Between its wheels a robotic mower needs a structure that screens the cutting deck at the sides and carries the side covers. Datum: ground under the rear axle's middle; x forward, y left, z up, mm.

- Hangs under the tub's floor, z = 148, with screw bosses at (132, ±72), (210, ±80) and (288, ±72). The tub's sides rise at y = ±96; from z = 224 its flange reaches ±111.
- A galvanised steel plate, 2 thick, x = 123 to 297 and y = ±179, lies under the part on the same screws. Its eye round (210, 0) is 128.
- Clamps a rubber bellows' flange, 116 diameter and 2.4 thick, to that floor round (210, 0). The folds, 104 across, pass through.
- Cutting deck: 128 radius about (210, 0). At the lowest cut its rim reaches from z = 37 to 55, but below 54 only its sides are closed: x = 151 to 269, narrowing to 175 to 245 at the foot. The blades sweep 120 radius at z = 41. The deck rises by up to 63.
- Side bands end at y = ±187, x = 146 and 274, z = 124.5; skirts at y = ±199, x = 165 and 255, z = 92. Screws come from inside.
- Shell bosses end at (150, ±150, 228) and (280, ±150, 208). The shell's flanks may bend 2 mm before they need support against a hand's 200 N.
- Tyres: rear up to x = 99; front sweep 85 about (405, ±184), below z = 164.
- Passes over 30 mm edges. 30,000 a year.

So many supports in one piece call for a moulding. PP-GF30 is stiff, takes knocks and isn't harmed by wet grass.

A 3 mm web lies under the tub. Its recess round the 107 mm eye is 2 mm deep, so the 2.4 mm bellows flange is squeezed by 0.4 mm when the screws pull up. The steel plate keeps the web flat between them.

On each side stands a box 36 mm high, open below so that it leaves the mould. Its outer face is upright at y = 187 and runs on down a curtain, which hangs to z = 57, well above a 30 mm edge. The bands and skirts screw to the curtain; slides form that face and its holes. At the lowest cut the deck's rim lies wholly below the curtain, which covers it only after 20 mm of lift. Until then only the rim stands between toes and blades, and its closed sides are 70 mm long at the foot and 119 mm at z = 54, less than half of the 240 mm blade circle: ahead of them and behind, toes can come in from the side too. Whether the blades stay out of reach is to be tried with a foot probe before the mould is made; if they don't, the rim's closed sides must be longer. Cross walls at x = 120 and 300 close the ends, about 7 mm clear of the deck.

Three ribs on each box end 2 mm under the shell and catch it when someone leans on it. Whether the web, with the steel plate under it, holds 200 N out there without lasting sag is to be tested.

The part in build123d (millimetres):

```python
"""Deck shield."""

import math
from functools import cache
from build123d import *

SIDES = (-1, 1)  # right, left


def across(half):
    """A cross-section that is symmetric about the upright axis, from one half."""
    return half + [(-y, z) for y, z in reversed(half) if y]


def paired(spots):
    return [(x, s * y, *rest) for x, y, *rest in spots for s in (SIDES if y else (1,))]


def oblong(u0, u1, v0, v1):
    return [(u0, v0), (u1, v0), (u1, v1), (u0, v1)]


WALL = 2.5  # covers
TUB_WALL = 3  # tub, lid and loaded mouldings
DRAFT = 1
SCREW_CLEAR = 4.4
SCREW_BOSS = 8
UP = (0, 0, 1)
DOWN = (0, 0, -1)
FRONT_VIEW = Plane.YZ  # sketches in y and z; its normal points forward
SHELL_ROWS = [(-100, 264, 56, 260, 72, 247, 205, 215, 218), (-80, 284, 63, 279, 86, 262, 206, 226, 219), (-50, 295, 70, 287, 94, 264, 207, 232, 220),
              (0, 303, 77, 292, 103, 266, 208, 238, 221), (70, 306, 83, 293, 107, 270, 209, 238, 222), (135, 299, 86, 289, 108, 269, 206, 229, 220),
              (250, 283, 86, 274, 107, 259, 198, 211, 212), (322, 270, 86, 262, 105, 247, 192, 197, 205), (384, 256, 85, 248, 102, 235, 186, 184, 199)]
SHELL_RADII, SHELL_FOOT = (22, 6, 24, 0), 100
SHELL_POSTS = paired([(150, 150, 228), (280, 150, 208)])  # bosses that stand on the deck shield
BAND_SCREWS = [(146, 124.5), (274, 124.5)]  # x, z
SKIRT_SCREWS, SKIRT_SEAT = [(165, 92), (255, 92)], 199  # x, z; y of the bosses' ends
TUB_FLOOR = 148
SHIELD_HALF, SHIELD_TOP, SHIELD_FOOT = 187, 181, 57
SHIELD_WING = [(113, 99), (326, 99), (326, 165), (312, SHIELD_HALF), (113, SHIELD_HALF)]
SHIELD_SCREWS = paired([(132, 72), (210, 80), (288, 72)])
CROSS_CURTAINS, FORMERS = (120, 300), (130, 215, 308)  # x of the walls that hang beside the disc, and of those that stand under the shell
DECK_X = 210


def slope(degrees):
    return math.tan(math.radians(degrees))


def listed(value, points):
    return list(value) if isinstance(value, (list, tuple)) else [value] * len(points)


def turning(points):
    """For each corner: the corner, the ways in and out, and the angle turned (positive where the outline is convex)."""
    spots = [Vector(*p) for p in points]
    sense = math.copysign(1, sum(a.cross(b).Z for a, b in zip(spots, spots[1:] + spots[:1])))
    for before, corner, after in zip(spots[-1:] + spots, spots, spots[1:] + spots[:1]):
        come, go = (corner - before).normalized(), (after - corner).normalized()
        yield corner, come, go, sense * math.atan2(come.cross(go).Z, come.dot(go)), sense


def inset(points, radii, by):
    """The outline and its corner radii, moved inward."""
    moved, rounds = [], []
    for (corner, come, go, angle, sense), r in zip(turning(points), listed(radii, points)):
        inward = Vector(-(come + go).Y, (come + go).X).normalized() * sense
        spot = corner + inward * (by / math.cos(angle / 2))
        moved.append((spot.X, spot.Y))
        rounds.append(r and max(r - by * math.copysign(1, angle), 0.3))
    return moved, rounds


def outline(points, radii=0, level=0, on=Plane.XY):
    """A closed wire through the points, with rounded corners."""
    corners = []
    for (corner, come, go, angle, _), r in zip(turning(points), listed(radii, points)):
        reach, rise = r * math.tan(abs(angle) / 2), r / math.cos(angle / 2) - r
        arc = (corner - come * reach, corner + (go - come).normalized() * rise, corner + go * reach) if r else (corner,)
        corners.append([on.from_local_coords(Vector(p.X, p.Y, level)) for p in arc])
    edges = []
    for corner, following in zip(corners, corners[1:] + corners[:1]):
        if len(corner) == 3:
            edges.append(Edge.make_three_point_arc(*corner))
        edges.append(Edge.make_line(corner[-1], following[0]))
    return Wire(edges)


def tiers(levels, on=Plane.XY):
    """A faceted solid through outlines (level, points, radii)."""
    return faceted([outline(points, radii, level, on) for level, points, radii in levels])


def faceted(wires):
    faces = [Face(wires[0]), Face(wires[-1])]
    for lower, upper in zip(wires, wires[1:]):
        for face in Shell.make_loft([lower, upper], ruled=True).faces():
            corners = [Vector(v) for v in face.vertices()]
            straight = all(abs(e.length - (e @ 0 - e @ 1).length) < 1e-7 for e in face.edges())
            flat = straight and abs(face.normal_at().dot(corners[0] + corners[1] - corners[2] * 2)) + abs(face.normal_at().dot(corners[0] - corners[3])) < 1e-7
            faces.append(Face(Wire.make_polygon([e @ 0 for e in face.outer_wire().order_edges()])) if flat else face)
    return Solid(Shell(faces)).fix()


def slab(points, start, end, radii=0, draft=DRAFT, on=Plane.XY, wall=0):
    """An outline, less a wall, drawn from one level to another; it narrows by the draft."""
    if not draft:
        return Solid.extrude(Face(outline(*inset(points, radii, wall), start, on)), on.z_dir * (end - start))
    return tiers([(start, *inset(points, radii, wall)), (end, *inset(points, radii, wall + abs(end - start) * slope(draft)))], on)


def block(x0, x1, y0, y1, z0, z1):
    return Solid.make_box(abs(x1 - x0), abs(y1 - y0), abs(z1 - z0), Plane((min(x0, x1), min(y0, y1), min(z0, z1))))


def rod(at, way, d, length, draft=0):
    """A round pin or hole from a point; with a draft it grows along its way."""
    if not draft:
        return Solid.make_cylinder(d / 2, length, Plane(at, z_dir=way))
    return Solid.make_cone(d / 2, d / 2 + length * slope(draft), length, Plane(at, z_dir=way))


def boss(tip, way, length, d=SCREW_BOSS):
    """A screw boss from its tip toward its root."""
    return rod(tip, way, d, length, 0.6)


def distance_to(body, at, way):
    return max((spot - Vector(at)).dot(Vector(way)) for spot, _ in body.find_intersection_points(Axis(at, way)))


def eased(rows, count):
    """Rows at even steps along x, on curves through the given ones that never overshoot them."""
    rates = [[(v - u) / (b[0] - a[0]) for u, v in zip(a, b)] for a, b in zip(rows, rows[1:])]
    leans = [rates[0], *([2 * p * q / (p + q) if p * q > 0 else 0 for p, q in zip(a, b)] for a, b in zip(rates, rates[1:])), rates[-1]]
    for i in range(count):
        x = rows[0][0] + (rows[-1][0] - rows[0][0]) * i / (count - 1)
        k = max(j for j in range(len(rows) - 1) if rows[j][0] <= x)
        h = rows[k + 1][0] - rows[k][0]
        t = (x - rows[k][0]) / h
        yield [(1 + 2 * t) * (1 - t) ** 2 * a + t * (1 - t) ** 2 * h * p + t * t * (3 - 2 * t) * b + t * t * (t - 1) * h * q for a, b, p, q in zip(rows[k], rows[k + 1], leans[k], leans[k + 1])]


def crowned(rows, section, wall, count):
    """A smooth body along x. Each row starts with x and the height of its crown; section gives the corners below the crown, with their radii."""
    rows, wires = list(eased(rows, count)), []
    for before, row, after in zip(rows[:1] + rows, rows, rows[1:] + rows[-1:]):
        half, radii = section(*row[2:])
        (width, edge), share = half[0], 0.35
        peak = (row[1] - share * edge) / (1 - share)
        arch = 2 * share * math.hypot(width, peak - edge) * width / (peak - edge)
        points, rounds = inset(across([(0, peak), *half]), [arch, *radii, *reversed(radii)], wall)
        sink = wall * (math.hypot(1, (after[1] - before[1]) / (after[0] - before[0])) - 1)
        wires.append(outline([(y, z - sink) for y, z in points], rounds, row[0], FRONT_VIEW))
    return Solid.make_loft(wires)


@cache
def shell_body(wall=0.0):
    return crowned(SHELL_ROWS, lambda ys, zs, yc, zc, yf, zf, foot: ([(ys, zs), (yc, zc), (yf, zf), (foot, SHELL_FOOT - 2 * wall)], SHELL_RADII), wall, 28)


def shield_wing(s, wall=0.0):
    """An open-bottomed box; its outer face is upright, in line with the curtain that the bands and skirts are screwed to."""
    plan = [(x, s * (y + 4 * (y == SHIELD_HALF))) for x, y in SHIELD_WING]
    box = slab(plan, TUB_FLOOR - TUB_WALL - wall, SHIELD_TOP - wall, (6, 6, 10, 0, 0), 1.5, wall=wall)
    return box & block(100, 340, 0, s * (SHIELD_HALF - wall / 2), 100, 200)


def curtain(z):
    """The thickness of the wall that hangs from each wing."""
    return 2.4 + (z - SHIELD_FOOT) * slope(0.65)


def former(x, s):
    """A rib that stands on a wing and ends just under the shell's flank."""
    inner, outer = ((y, distance_to(shell_body(WALL), (x + 2, y, 0), UP) - 2) for y in (116, 180))
    section = slab([(s * y, z) for y, z in ((inner[0] - 2, SHIELD_TOP - 1), inner, outer, (outer[0] + 2, SHIELD_TOP - 1))], x - 3, x + 3, 0, 0, FRONT_VIEW)
    return section & slab(oblong(x - 1.9, x + 1.9, -200, 200), SHIELD_TOP - 1, 270, draft=0.6)


def shield_side_holes(s):
    return [rod((x, s * (SHIELD_HALF - 6), z), (0, s, 0), SCREW_CLEAR, 20) for x, z in BAND_SCREWS + SKIRT_SCREWS]


under, (rear, front) = TUB_FLOOR - TUB_WALL, (SHIELD_WING[0][0], SHIELD_WING[1][0])
with BuildPart() as shield:
    add([slab(oblong(rear + 1, front - 1, -102, 102), under, TUB_FLOOR), *(shield_wing(s) for s in SIDES)])
    add([shield_wing(s, TUB_WALL) for s in SIDES], mode=Mode.SUBTRACT)
    for s in SIDES:
        add(tiers([(z, oblong(rear + 2 + cut, 313.3 - cut, s * (SHIELD_HALF - curtain(z)), s * SHIELD_HALF), 0) for z, cut in ((SHIELD_FOOT, 1.5), (SHIELD_TOP - 1, 0))]))
        add([slab(oblong(x - 1, x + 1, s * 102.5, s * (SHIELD_HALF - 2)), SHIELD_FOOT, SHIELD_TOP - 1, draft=-0.55) for x in CROSS_CURTAINS])
        add([former(x, s) for x in FORMERS])
        add([boss((x, s * SKIRT_SEAT, z), (0, -s, 0), SKIRT_SEAT - SHIELD_HALF + 1, 9) for x, z in SKIRT_SCREWS])
        add([slab(oblong(x - 1.2, x + 1.2, s * 101, s * (SHIELD_HALF - 1)), SHIELD_TOP - 1, under + 6, draft=0.7) for x in (185, 240)])
    add([rod(at, DOWN, 13, at[2] - SHIELD_TOP + 1, 1) for at in SHELL_POSTS] + [rod((DECK_X, 0, under - 2), UP, 124, 3, 20)])
    add([rod((x, y, z - TUB_WALL), DOWN, 8.4, 50, 1) for x, y, z in SHELL_POSTS] + [rod(at, DOWN, SCREW_CLEAR, 4) for at in SHELL_POSTS], mode=Mode.SUBTRACT)
    add([rod((DECK_X, 0, TUB_FLOOR - 2), UP, 119, 3), rod((DECK_X, 0, under - 3), UP, 107, 5), *(rod((x, y, under), UP, SCREW_CLEAR, 4) for x, y in SHIELD_SCREWS)], mode=Mode.SUBTRACT)
    add([hole for s in SIDES for hole in shield_side_holes(s)], mode=Mode.SUBTRACT)

result = shield.part
```
